- Ends the swing of a robot's link arm at the shoulder. It turns with the link arm.
- Datum: the link arm's seat, on the shoulder axis; heights are measured toward the column.
- It sits under a reducer flange of 410 mm whose face is at height 10. The reducer's 350 mm case passes through. Sixteen M16, class 12.9, on 378 mm clamp all three. A 10 mm dowel stands at radius 189.
- On the column, two crushable cups of 40 mm, 100 long, lie at radius 249 and height 45, with their middles 90° either side of mid travel. Their lugs sweep radii 226 to 275, down to height 20.
- Travel: ±73°, then contact within about a degree.
- Crash load: 90 kN on one cup.
- An M10 × 1 zero gauge must reach a lug at radius 251.
- Angles on the ring, seen from the link arm toward the column and anticlockwise from the arm's length: dowel 180°, gauge 161°, the point midway between the cups at mid travel -73°.
- Room: radius 297, up to height 70, and above height 3 outside radius 223.
- 1,500 a year; oil and chips.

Contact has to be square to a cup, or the cup folds sideways. A wedge with half an angle of 16° therefore stands in a ring-shaped groove, its flanks square to the cups when they meet. With the cups at 90°, that gives ±74° of free swing.

A cup reaches from height 25 to 65, so the ring's top, wedge and walls alike, stands at height 67, 3 mm inside its room. With a top 9 mm lower, 7 mm of the cup, about a quarter of its rim, would meet nothing, and the cup could fold sideways.

The groove runs from radius 222 to 280, which clears the lugs by 4 and 5 mm, and its floor lies 3 mm below them. Ductile iron takes the blow without cracking, and sand casting gives groove and wedge in one piece. The clamped land is machined on both sides, as are the bores and holes.

That land is 10 mm thick. A hit makes 90 kN × 0.249 m = 22 kNm. Sixteen M16 at about 130 kN each hold 16 × 130 × 0.15 × 0.189 = 59 kNm by friction, so the dowel only sets the angle. On the robot the groove opens sideways, and oil runs out over its edge. Four 9 mm holes drain it while the ring lies flat, as after washing; they end 10 mm short of the outer wall, so they do nothing on the robot.

CAD program (CadQuery, mm):

```python
"""Stop ring. Y is the shoulder axis and x runs along the link arm; the link arm's seat is at y = -170, and heights run from there toward +Y."""

import math
import cadquery as cq

LEAD_IN = 0.8  # chamfer at seats and shaft ends


def polar(radius, angle):
    return radius * math.cos(math.radians(angle)), radius * math.sin(math.radians(angle))


LIMITS = {"A2": (-146, 0)}
CASE_SEAT_D = 350 + 0.14  # milled, with play round the case
SHOULDER_Y = -30  # face of the shoulder reducer's carrier, on the column
A2_BUFFER_L = 100
A2_LUG_ANGLE = 109
A2_WEDGE_ANGLE, A2_WEDGE_SPAN = sum(LIMITS["A2"]) / 2, 16
RING_R, RING_Y, RING_GROOVE = 295, (-103, -165), (222, 280, -153)  # a casting of its own, so that the link arm fits the mill; its top stands 2 mm over the cups
LINK_CASE_Y = SHOULDER_Y - 130
RING_LAND_R, RING_LAND_T = 222, 10  # clamped between reducer and link arm
RING_SEAT_D = 416
RING_DOWEL = (10, 24)  # it clocks the ring, with its zero gauge and stop, to the link arm
GAUGE_THREAD = 10
A2_MARK_R = 251

land_y, bore_r = LINK_CASE_Y - RING_LAND_T, CASE_SEAT_D / 2
top_y, bottom_y = RING_Y

ring = (
    cq.Workplane("XY")
    .moveTo(bore_r, land_y)
    .lineTo(RING_LAND_R, land_y)
    .lineTo(RING_LAND_R, bottom_y)
    .lineTo(RING_R - 12, bottom_y)
    .tangentArcPoint((RING_R, bottom_y + 12), relative=False)
    .lineTo(RING_R, top_y - 4)
    .tangentArcPoint((RING_R - 4, top_y), relative=False)
    .lineTo(RING_SEAT_D / 2, top_y)
    .lineTo(RING_SEAT_D / 2, LINK_CASE_Y)
    .lineTo(bore_r + LEAD_IN, LINK_CASE_Y)
    .lineTo(bore_r, LINK_CASE_Y - LEAD_IN)
    .close()
    .revolve(360, (0, 0, 0), (0, 1, 0))
)

# A wedge stays in the groove, its flanks square to the buffers that lie A2_WEDGE_SPAN degrees to either side.
groove_depth = top_y - RING_GROOVE[2]
groove_floor = cq.Workplane("XZ", origin=(0, RING_GROOVE[2], 0))
apex = A2_BUFFER_L / 2 / math.sin(math.radians(A2_WEDGE_SPAN))
run, rise = polar(RING_R, A2_WEDGE_SPAN)
wedge = (
    groove_floor.transformed(rotate=(0, 0, A2_WEDGE_ANGLE))
    .polyline([(apex, 0), (apex + run, -rise), (apex + run, rise)])
    .close()
    .extrude(-groove_depth)
)
groove = (
    cq.Workplane("XZ", origin=(0, RING_GROOVE[2], 0))
    .circle(RING_GROOVE[1])
    .circle(RING_GROOVE[0])
    .extrude(-groove_depth)
    .cut(wedge)
)
ring = ring.cut(groove)

# Case screws and dowel, through the land
land = cq.Workplane("XZ", origin=(0, land_y, 0))
ring = ring.cut(land.polarArray(378 / 2, 11.25, 360, 16).circle(17.5 / 2).extrude(-(RING_LAND_T + 4)))
ring = ring.cut(
    cq.Workplane("XZ", origin=(0, land_y, 0))
    .center(-189, 0)
    .circle(RING_DOWEL[0] / 2)
    .extrude(-(RING_LAND_T + 4))
)

# Drains and the zero gauge's thread, through the groove's floor
ring = ring.cut(
    cq.Workplane("XZ", origin=(0, bottom_y, 0))
    .polarArray(530 / 2, 45, 360, 4)
    .circle(9 / 2)
    .extrude(-16)
)
ring = ring.cut(
    cq.Workplane("XZ", origin=(0, bottom_y, 0))
    .center(*polar(A2_MARK_R, -90 - A2_LUG_ANGLE))
    .circle(GAUGE_THREAD / 2)
    .extrude(-14.5)
)

result = ring
```
